This vessel holds a 6 mL sample while an oven drives vapour off it for gas chromatography. Heights are taken down from the rim.

- Leave at least 2.5 mL above the sample. A needle on the axis reaches 13 mm down and must stay dry.
- A 20 mm crimp cap grips a flange 20 mm across, from 0 to 3.6 mm at its edge. Below it the neck is 16.5 mm at most, with 2.5 mm straight for the tool. The bore is 12.6 mm.
- The cap presses a rubber septum on the rim with 150 N, to seal 3.5 bar.
- It stands in holes of 23 to 24 mm, at most 1.5 mm off centre. Total height is 42 mm at most.
- It must survive 10.5 bar inside, 200 °C dry, acetone and alcohols, and show its contents.
- Mass: 10 g at most.
- 2 million a year are needed, with no grinding.

Clear borosilicate glass takes the heat and solvents. At this volume I form it from drawn tube, 22 × 1.2 mm: the neck and bead are rolled round a plug, and the base is closed in the flame and annealed. A 22 ± 0.2 mm body sits at most 1.1 mm off centre in a 24 mm hole.

At 38 mm high it holds 9.25 mL to the brim. As filled, the sample stands 16.5 mm below the rim, 3.5 mm clear of the needle.

A bevel narrows the top of the bead to a flat ring of 40 mm², so 150 N presses the septum at 3.8 MPa. The underside slopes 10 degrees, which draws the folded skirt tight.

Pressure bends the base most. It is domed inward 1 mm, which stiffens it without extra glass and leaves a ring to stand on. The heel radii, 3 mm outside and 1.8 mm inside, share a centre and keep the wall even. A scuffed heel has little margin at 10.5 bar, so burst tests must confirm it.

CAD program (CadQuery, mm):

```python
"""Vial. Here z runs up from the ring it stands on; the rim, from which the brief measures down, is at z = HEIGHT."""

from math import radians, tan
import cadquery as cq

HEIGHT = 38
BODY_D = 22
WALL = 1.2
HEEL_R = 3
BASE_RISE = 1  # the dome stiffens the base against pressure
CROWN_D = 7
CROWN_R = 20
FOOT_D = 14.5
SHOULDER_Z = 29.6  # where its slope meets the neck
SHOULDER_ANGLE = 20
SHOULDER_R = 3
NECK_BLEND = 1.2
THROAT_R = 2  # inside, from the shoulder into the bore
BEAD_D = 20
BEAD_H = 3.6
NECK_D = 16
BORE_D = 12.6
UNDER_ANGLE = 10  # the cap's skirt is folded under this face
RIM_D = 16  # the septum seals on the flat ring inside this
BEVEL_H = 1.2
MOUTH_CHAMFER = 0.5  # leads a tip or stopper into the bore
EDGE_R = 0.5  # tooled and fire-polished edges


def rise(run, angle):
    return run * tan(radians(angle))


body, neck, bead, bore, rim = (d / 2 for d in (BODY_D, NECK_D, BEAD_D, BORE_D, RIM_D))
bead_z = HEIGHT - BEAD_H
body_top = SHOULDER_Z - rise(body - neck, SHOULDER_ANGLE)
room_top = body_top - rise(WALL, (90 - SHOULDER_ANGLE) / 2)
OUTSIDE = [
    (0, BASE_RISE),
    (CROWN_D / 2, BASE_RISE, CROWN_R),
    (FOOT_D / 2, 0, HEEL_R),
    (body, 0, HEEL_R),
    (body, body_top, SHOULDER_R),
    (neck, SHOULDER_Z, NECK_BLEND),
    (neck, bead_z - rise(bead - neck, UNDER_ANGLE), EDGE_R),
    (bead, bead_z, EDGE_R),
    (bead, HEIGHT - BEVEL_H, EDGE_R),
    (rim, HEIGHT, EDGE_R),
]
INSIDE = [
    (0, BASE_RISE + WALL),
    (CROWN_D / 2, BASE_RISE + WALL, CROWN_R + WALL),
    (FOOT_D / 2, WALL, HEEL_R - WALL),
    (body - WALL, WALL, HEEL_R - WALL),
    (body - WALL, room_top, SHOULDER_R - WALL),
    (bore, room_top + rise(body - WALL - bore, SHOULDER_ANGLE), THROAT_R),
    (bore, HEIGHT - MOUTH_CHAMFER, EDGE_R),
    (bore + MOUTH_CHAMFER, HEIGHT, EDGE_R),
]

corners = OUTSIDE + INSIDE[::-1]
section = cq.Sketch().polygon([corner[:2] for corner in corners + corners[:1]])
for r, z, radius in (corner for corner in corners if len(corner) == 3):
    nearest = cq.selectors.NearestToPointSelector((r, z, 0))
    section = section.reset().vertices(nearest).fillet(radius)
section.reset()

result = cq.Workplane("XZ").placeSketch(section).revolve(360, (0, 0, 0), (0, 1, 0))
```
